Behind the nose of an indoor robot, one part carries a 185 g lidar and a 60 g depth camera, and all three must come out downward together for service. Take the lidar's axis and the base plate's underside as datum, with y rearward: the plate has an opening 86 mm wide that runs forward from y = 33, and M5 threads beside it at x = ±52, y = −5 and 31. The lidar's base sits 65 mm up, with 3.4 mm screw holes at x = ±33, y = ±16. The camera's upright back lies at y = −32, with M3 threads at x = ±22, 32 mm up, and its lead leaves from the middle; jolts reach 3 g, it stays dry, and 1,000 a year are needed.

One folded channel holds both sensors in line. Its foot lies under the plate, its web rises through the opening to carry the camera, and its shelf turns back under the lidar. The channel is 82 mm wide and passes the 86 mm opening with 2 mm on each side. Only the foot widens, to 122 mm, to reach the screws.

The load is small: 0.245 kg at 3 g is 7 N, and even on a 100 mm lever that gives only 7 × 100 / (59 × 3² / 6) = 8 MPa across the web's holes. The threads set the thickness instead. The lidar's M3 screws go straight into the shelf, and 3 mm of steel gives them six turns.

A 16 mm hole in the web passes the camera's lead. The part is laser-cut from S235 and bent, and the lidar's holes are drilled and tapped after bending.

CAD program (CadQuery, mm):

```python
"""Lidar bracket. Screwed under the base plate, so that lidar and depth camera drop out with it.
The origin lies level with the plate's underside, 213 behind the lidar's axis; y runs rearward and z up."""

import cadquery as cq


def pair(x, y):
    return [(-x, y), (x, y)]


def corners(dx, dy, x=0, y=0):
    return [(x + i * dx, y + j * dy) for j in (-1, 1) for i in (-1, 1)]


HEAVY = 3
CLEAR = {3: 3.4, 4: 4.5, 5: 5.5, 6: 6.6}
SHELL_Z = 100
FRONT_WINDOW_Z = 132
LIDAR_Y = -213
LIDAR_Z = 165
LIDAR_SCREWS = corners(33, 16, 0, LIDAR_Y)
CAMERA_WEB_Y, CAMERA_SCREW_X, LIDAR_FOOT_SCREWS = -245, 22, corners(52, 18, 0, -200)


def level(z):
    return cq.Workplane("XY", origin=(0, 0, z))


def across(y):
    """Sketches in x and z; extrudes toward the front."""
    return cq.Workplane("XZ", origin=(0, y, 0))


def along(x):
    """Sketches in y and z; extrudes to the right."""
    return cq.Workplane("YZ", origin=(x, 0, 0))


shelf, eye, heel = LIDAR_Z - SHELL_Z, FRONT_WINDOW_Z - SHELL_Z, LIDAR_Y + 41
bend_y = CAMERA_WEB_Y + 2 * HEAVY  # both bends: inside radius HEAVY, outside 2 * HEAVY

strip = (
    along(0)
    .moveTo(LIDAR_Y + 30, shelf)
    .lineTo(bend_y, shelf)
    .tangentArcPoint((CAMERA_WEB_Y, shelf - 2 * HEAVY), relative=False)
    .lineTo(CAMERA_WEB_Y, HEAVY)
    .tangentArcPoint((bend_y, -HEAVY), relative=False)
    .lineTo(heel, -HEAVY)
    .lineTo(heel, 0)
    .lineTo(bend_y, 0)
    .tangentArcPoint((CAMERA_WEB_Y + HEAVY, HEAVY), relative=False)
    .lineTo(CAMERA_WEB_Y + HEAVY, shelf - 2 * HEAVY)
    .tangentArcPoint((bend_y, shelf - HEAVY), relative=False)
    .lineTo(LIDAR_Y + 30, shelf - HEAVY)
    .close()
    .extrude(41, both=True)
)

foot = (
    cq.Workplane("XY")
    .box(2 * 61, heel - (CAMERA_WEB_Y + 18), HEAVY, centered=(True, False, False))
    .edges("|Z").fillet(4)
    .translate((0, CAMERA_WEB_Y + 18, -HEAVY))
)

bracket = (
    strip.union(foot)
    .cut(level(0).pushPoints(LIDAR_FOOT_SCREWS).circle(CLEAR[5] / 2).extrude(-HEAVY))
    .cut(across(CAMERA_WEB_Y).pushPoints(pair(CAMERA_SCREW_X, eye)).circle(CLEAR[3] / 2).extrude(-HEAVY))
    .cut(across(CAMERA_WEB_Y).center(0, eye).circle(16 / 2).extrude(-HEAVY))
    .cut(level(shelf).pushPoints(LIDAR_SCREWS).circle(3 / 2).extrude(-HEAVY))
)

result = bracket
```
